This piece carries a servo motor on its machine, and holds the front bearing, shaft seal and brake. Stations count rearward from the flange face.

- Machine: FF115 flange, spigot 95 j6 x 3 mm, four M8 screws on a 115 mm circle, on the diagonals, fitted from behind the flange.
- Shaft 20 mm. Seal 30 x 7 mm from station 3. Bearing 47 x 14 mm from 13.
- Brake: 80 mm across, 29.3 to 51.3, with a 2.3 mm pilot that must clamp the bearing's outer ring. Four M4 threads on a 56 mm circle, on the upright and level axes, screwed from the front, with bonded sealing washers under the screws' heads. A plug on top reaches 46.5 mm from the axis, from station 39.
- Housing: face at 45, bore 104 mm, 115 mm square.
- Four M5 tie rods on a 130 mm circle, on the diagonals, tips at 32, with nuts.

The bearing carries 717 N, the flange 13.5 N m. Coolant spray, IP64. 6,000 a year.

At 6,000 a year I die-cast this in A380, then turn the fits from both sides.

The screws behind the flange set the shape. A 102 mm square flange, 7.5 mm thick, stands on a neck that is cut back on the diagonals, and four slides form the bays there. From the flange's back to the tie rods' tips there are 24 mm, enough for an M8 x 16 hexagon screw. The nuts sit on flat seats at station 38.

Inside, the brake's room is 93 mm round with flats 84 mm apart on the diagonals, which leaves at least 4 mm of wall behind the bays. Ribs run from the flange up to the body, and more ribs stiffen the 4 mm web round the hub.

The bearing's boss ends at 29.0, short of the brake's face at 29.3. That 0.3 mm gap makes the brake's pilot press on the bearing and not on the casting. The rear register is 103.96 mm, with a groove for an O-ring of 1.5 mm cord.

The part in build123d (millimetres):

```python
"""Front shield. z is the station behind the flange's face, and y points up."""

import math
from build123d import *

STOCK = 0.5
CHAMFER = 0.5
DRAFT, PIN_DRAFT, CAST_R, SMALL_CAST_R, CORED_LEAD = 1.5, 2.5, 1, 0.6, 9
CLEARANCE = {2.5: 2.9, 3: 3.4, 4: 4.5, 5: 5.5, 8: 9}
SLIP_FIT = 0.04
BODY, CORNER_D, CORNER_R = 115, 146, 12
ROD_CIRCLE = 130
HOUSING_X = 45
REGISTER_L = 7
GROOVE_W = 2
GROOVE_DEPTH = 1.15
GROOVE_AT = 2.5
FLANGE, FLANGE_T, FLANGE_CORNER_D = 102, 7.5, 136
SPIGOT_D, SPIGOT_H, FIXING_CIRCLE = 95, 3, 115
RECESS_D, RECESS_FLOOR, WEB_T = 89, 6, 4
HUB_D, HUB_FACE, SHAFT_HOLE_D = 39, 1, 23
RECESS_RIBS, RECESS_RIB_W = 8, 3.5
NECK_FRONT, NECK_REAR = 46, 48.5  # from the axis to the slanted faces
FLANGE_FILLET, PLATE_FILLET, NECK_FILLET = 2.5, 6, 2
PLATE_X, NUT_SEAT_R, SLIDE_DRAFT = 38, 60, 1
NECK_RIB_W, NECK_RIB_X = 4.5, 9
FRONT_BOSS_D, SCREW_BOSS_D, BRAKE_CIRCLE = 54, 9, 56
ROOM_D, ROOM_FLATS = 93, 84
SEAL_D = 30
SEAL_X = 3
RELIEF_D = 41
FRONT_BEARING, FRONT_BEARING_X = (20, 47, 14, 28.6), 13  # 6204
BRAKE_PILOT = 2.3
BRAKE_X, BOSS_GAP = FRONT_BEARING_X + FRONT_BEARING[2] + BRAKE_PILOT, 0.3
FRONT_BOSS_X = BRAKE_X - BOSS_GAP
FRONT_BORE = 104
RIB_T = 3
REGISTER_BORE = 96


def tan(degrees):
    return math.tan(math.radians(degrees))


def polar(r, degrees):
    return r * math.cos(math.radians(degrees)), r * math.sin(math.radians(degrees))


def corners(circle):
    """Four places on the diagonals, the upper two first."""
    return [polar(circle / 2, 45 + 90 * k) for k in range(4)]


def section(*points):
    """Half section of (radius, z) points, to revolve about z."""
    with BuildSketch(Plane.XZ) as half:
        Polygon(*points, align=None)
    return half.sketch


def at_level(sketch, z):
    return sketch.moved(Pos(0, 0, z))


def core_pins(places, d, root, tip, draft):
    """Pins of a die, d across at z = tip, that grow toward z = root."""
    with BuildPart() as pin:
        revolve(section((0, root), (d / 2 + abs(tip - root) * tan(draft), root), (d / 2, tip), (0, tip)), Axis.Z)
    return [pin.part.moved(Pos(at)) for at in places]


def inside_corners(part, *levels):
    """The edges at which walls rise from the flat faces at the given levels of z."""
    found = []
    for face in part.faces().filter_by(Plane.XY):
        z, out = face.center().Z, face.normal_at()
        if any(abs(z - level) < 0.001 for level in levels):
            for edge in face.edges():
                beside = (edge % 0.5).cross(out) * 0.1
                found += [edge] * any(part.is_inside(edge @ 0.5 + out * 0.1 + side * beside) for side in (1, -1))
    return found


def body_outline(inset=0.0):
    with BuildSketch() as outline:
        Rectangle(BODY - 2 * inset, BODY - 2 * inset)
        Circle(CORNER_D / 2 - inset, mode=Mode.INTERSECT)
        fillet(outline.vertices(), CORNER_R - inset)
    return outline.sketch


def register_section(bore, face, way):
    """All that is turned off round a register that stands on the face at z = face and points along way."""
    r = (bore - SLIP_FIT) / 2
    steps = [(BODY, 0), (r, 0), (r, GROOVE_AT), (r - GROOVE_DEPTH, GROOVE_AT), (r - GROOVE_DEPTH, GROOVE_AT + GROOVE_W), (r, GROOVE_AT + GROOVE_W),
             (r, REGISTER_L - CHAMFER), (r - CHAMFER, REGISTER_L), (ROOM_FLATS / 2, REGISTER_L), (ROOM_FLATS / 2, REGISTER_L + 1), (BODY, REGISTER_L + 1)]
    return section(*[(x, face + way * z) for x, z in steps])


BRAKE_SCREWS = [polar(BRAKE_CIRCLE / 2, 90 * k) for k in range(4)]


def plate_front(reach):
    """The plate's front face has draft along the diagonals, and is flat under the nuts."""
    return PLATE_X - max(NUT_SEAT_R - reach, 0) * tan(SLIDE_DRAFT)


def neck_blend():
    """The blend from one flat of the neck into the plate, which falls away to both sides."""
    toe = FLANGE / 2 + NECK_FILLET
    root = plate_front(toe / math.sqrt(2)) + 0.02
    with BuildSketch(Plane.XZ) as cove:
        Polygon((FLANGE / 2 - 1, root - NECK_FILLET), (toe, root - NECK_FILLET), (toe, root + 1), (FLANGE / 2 - 1, root + 1), align=None)
        with Locations((toe, root - NECK_FILLET)):
            Circle(NECK_FILLET, mode=Mode.SUBTRACT)
    with BuildPart() as blend:
        for side in (1, -1):
            extrude(cove.sketch, amount=FLANGE / 3, dir=(0, side, tan(SLIDE_DRAFT) / math.sqrt(2)))
    return blend.part


def flange_and_neck():
    far = FLANGE_CORNER_D / 2 + 1
    with BuildPart() as neck:
        with BuildSketch(Plane.XY.offset(-STOCK)):
            Rectangle(FLANGE, FLANGE)
            Circle(FLANGE_CORNER_D / 2, mode=Mode.INTERSECT)
        extrude(amount=PLATE_X + 2 * STOCK)
        with PolarLocations(0, 4):
            add(neck_blend())
        with BuildSketch(*[Plane.XZ.rotated((0, 0, 45 + 90 * k)) for k in range(4)]) as bays:
            Polygon((NECK_FRONT, FLANGE_T + (far - NECK_FRONT) * tan(SLIDE_DRAFT)), (far, FLANGE_T), (far, PLATE_X + 1), (NUT_SEAT_R, PLATE_X + 1),
                    (NUT_SEAT_R, PLATE_X), (NECK_REAR, plate_front(NECK_REAR)), align=None)
            fillet(bays.vertices().sort_by(Axis.X)[0], FLANGE_FILLET)
            fillet(bays.vertices().sort_by_distance((NECK_REAR, PLATE_X, 0))[0], PLATE_FILLET)
        extrude(amount=FLANGE / 2, both=True, mode=Mode.SUBTRACT)
    return neck.part


def front_shield_casting():
    floor, end, boss_end = RECESS_FLOOR + WEB_T, HOUSING_X + REGISTER_L + STOCK, FRONT_BOSS_X + STOCK
    diagonals = [Plane.XZ.rotated((0, 0, 45 + 90 * k)) for k in range(4)]
    with BuildPart() as casting:
        extrude(at_level(body_outline(), plate_front(0)), amount=HOUSING_X + STOCK - plate_front(0))
        with BuildSketch(*diagonals):
            Polygon((0, 0), (BODY, 0), (BODY, PLATE_X), (NUT_SEAT_R, PLATE_X), (0, plate_front(0)), align=None)
        extrude(amount=BODY, both=True, mode=Mode.SUBTRACT)
        add(flange_and_neck())
        with BuildSketch(*[Plane.XZ.rotated((0, 0, 90 * k)) for k in range(4)]):  # ribs from the flange up to the body
            Polygon((FLANGE / 2, NECK_RIB_X), (BODY / 2, PLATE_X - 1), (BODY / 2, PLATE_X + 1), (FLANGE / 2, PLATE_X + 1), align=None)
        extrude(amount=NECK_RIB_W / 2, both=True)
        with BuildSketch(Plane.XY.offset(-STOCK)):  # spigot
            Circle(SPIGOT_D / 2 + STOCK + 0.1)
        extrude(amount=-SPIGOT_H, taper=DRAFT)
        with BuildSketch(Plane.XY.offset(HOUSING_X + STOCK)):  # register
            Circle(FRONT_BORE / 2 + STOCK + 0.1)
        extrude(amount=REGISTER_L, taper=DRAFT)
        # ribbed recess round the hub
        lean, hub_face = tan(2 * DRAFT), HUB_FACE - STOCK
        revolve(section((0, -SPIGOT_H - STOCK), (RECESS_D / 2, -SPIGOT_H - STOCK), (RECESS_D / 2 - (RECESS_FLOOR + SPIGOT_H) * lean, RECESS_FLOOR - 1),
                        (RECESS_D / 2 - 1.5, RECESS_FLOOR), (HUB_D / 2 + 1.3, RECESS_FLOOR), (HUB_D / 2 + RECESS_FLOOR * lean, RECESS_FLOOR - 1),
                        (HUB_D / 2, hub_face), (0, hub_face)), Axis.Z, mode=Mode.SUBTRACT)
        with BuildSketch(Plane.XY.offset(RECESS_FLOOR)):
            with PolarLocations((RECESS_D + HUB_D) / 4, RECESS_RIBS, 180 / RECESS_RIBS):
                Rectangle((RECESS_D - HUB_D) / 2 + 2, RECESS_RIB_W)
        extrude(amount=HUB_FACE + STOCK - RECESS_FLOOR, taper=2 * DRAFT)
        # room for the brake
        for z in (floor, end):
            with BuildSketch(Plane.XY.offset(z)) as room:
                grow = (z - floor) * tan(DRAFT)
                Circle(ROOM_D / 2 + grow)
                Rectangle(ROOM_FLATS + 2 * grow, ROOM_FLATS + 2 * grow, rotation=45, mode=Mode.INTERSECT)
        loft(ruled=True, mode=Mode.SUBTRACT)
        add(core_pins([(0, 0)], REGISTER_BORE, end, PLATE_X + WEB_T, 2 * DRAFT), mode=Mode.SUBTRACT)
        with BuildSketch(Plane.XY.offset(floor)):
            Circle(FRONT_BOSS_D / 2 + STOCK)
        extrude(amount=boss_end - floor, taper=DRAFT)
        with BuildSketch(Plane.XY.offset(floor)):
            with PolarLocations(BRAKE_CIRCLE / 2, 4):
                Circle(SCREW_BOSS_D / 2 + STOCK)
        extrude(amount=boss_end - floor, taper=DRAFT)
        with BuildSketch(Plane.XY.offset(floor)):
            with PolarLocations((ROOM_D + BRAKE_CIRCLE) / 4 + 2, 4):
                Rectangle((ROOM_D - BRAKE_CIRCLE) / 2, RIB_T + 1)
        extrude(amount=FRONT_BOSS_X - 2 - floor, taper=DRAFT)
        fillet(inside_corners(casting.part, RECESS_FLOOR, floor, HOUSING_X + STOCK), CAST_R)
        fillet(inside_corners(casting.part, PLATE_X + WEB_T), SMALL_CAST_R)
        # cored bores
        bores = [(SHAFT_HOLE_D, hub_face, SEAL_X + STOCK), (SEAL_D, SEAL_X + STOCK, floor + STOCK), (RELIEF_D, floor + STOCK, FRONT_BEARING_X + STOCK),
                 (FRONT_BEARING[1], FRONT_BEARING_X + STOCK, boss_end)]
        steps = [p for d, z0, z1 in bores for p in ((d / 2 - 0.3 - (z1 - z0) * tan(DRAFT), z0), (d / 2 - 0.3, z1))]
        revolve(section((0, hub_face), *steps, (0, boss_end)), Axis.Z, mode=Mode.SUBTRACT)
        for root, way in ((RECESS_FLOOR, 1), (boss_end, -1)):
            add(core_pins(BRAKE_SCREWS, CLEARANCE[4] - 1, root, root + way * CORED_LEAD, PIN_DRAFT), mode=Mode.SUBTRACT)
    return casting.part


def front_bore_steps():
    """The front shield's bores, (radius, z) from the rear to the hub's face."""
    seat, floor = FRONT_BEARING[1] / 2, RECESS_FLOOR + WEB_T
    return [(seat + CHAMFER, FRONT_BOSS_X), (seat, FRONT_BOSS_X - CHAMFER), (seat, FRONT_BEARING_X), (RELIEF_D / 2, FRONT_BEARING_X), (RELIEF_D / 2, floor),
            (SEAL_D / 2 + CHAMFER, floor), (SEAL_D / 2, floor - CHAMFER), (SEAL_D / 2, SEAL_X), (SHAFT_HOLE_D / 2, SEAL_X), (SHAFT_HOLE_D / 2, HUB_FACE)]


boss, spigot = (BRAKE_CIRCLE + SCREW_BOSS_D) / 2 + 1, SPIGOT_D / 2
with BuildPart() as shield:
    add(front_shield_casting())
    revolve(section((BODY, 0), (spigot, 0), (spigot, CHAMFER - SPIGOT_H), (spigot - CHAMFER, -SPIGOT_H), (HUB_D / 2 + 1, -SPIGOT_H), (HUB_D / 2 + 1, HUB_FACE),
                    (0, HUB_FACE), (0, -SPIGOT_H - 1), (BODY, -SPIGOT_H - 1)), Axis.Z, mode=Mode.SUBTRACT)
    revolve(register_section(FRONT_BORE, HOUSING_X, 1), Axis.Z, mode=Mode.SUBTRACT)
    revolve(section((0, FRONT_BOSS_X + 1), (boss, FRONT_BOSS_X + 1), (boss, FRONT_BOSS_X), *front_bore_steps(), (0, HUB_FACE)), Axis.Z, mode=Mode.SUBTRACT)
    with Locations(*[Plane((*at, 0), z_dir=(0, 0, -1)) for at in corners(FIXING_CIRCLE)]):
        CounterSinkHole(CLEARANCE[8] / 2, CLEARANCE[8] / 2 + CHAMFER, FLANGE_T + 1, 90)
    with BuildSketch(Plane.XY.offset(HOUSING_X)):
        with Locations(*corners(ROD_CIRCLE)):
            Circle(CLEARANCE[5] / 2)
    extrude(amount=PLATE_X - HOUSING_X, mode=Mode.SUBTRACT)
    with Locations(*BRAKE_SCREWS):
        Hole(CLEARANCE[4] / 2)

result = shield.part
```
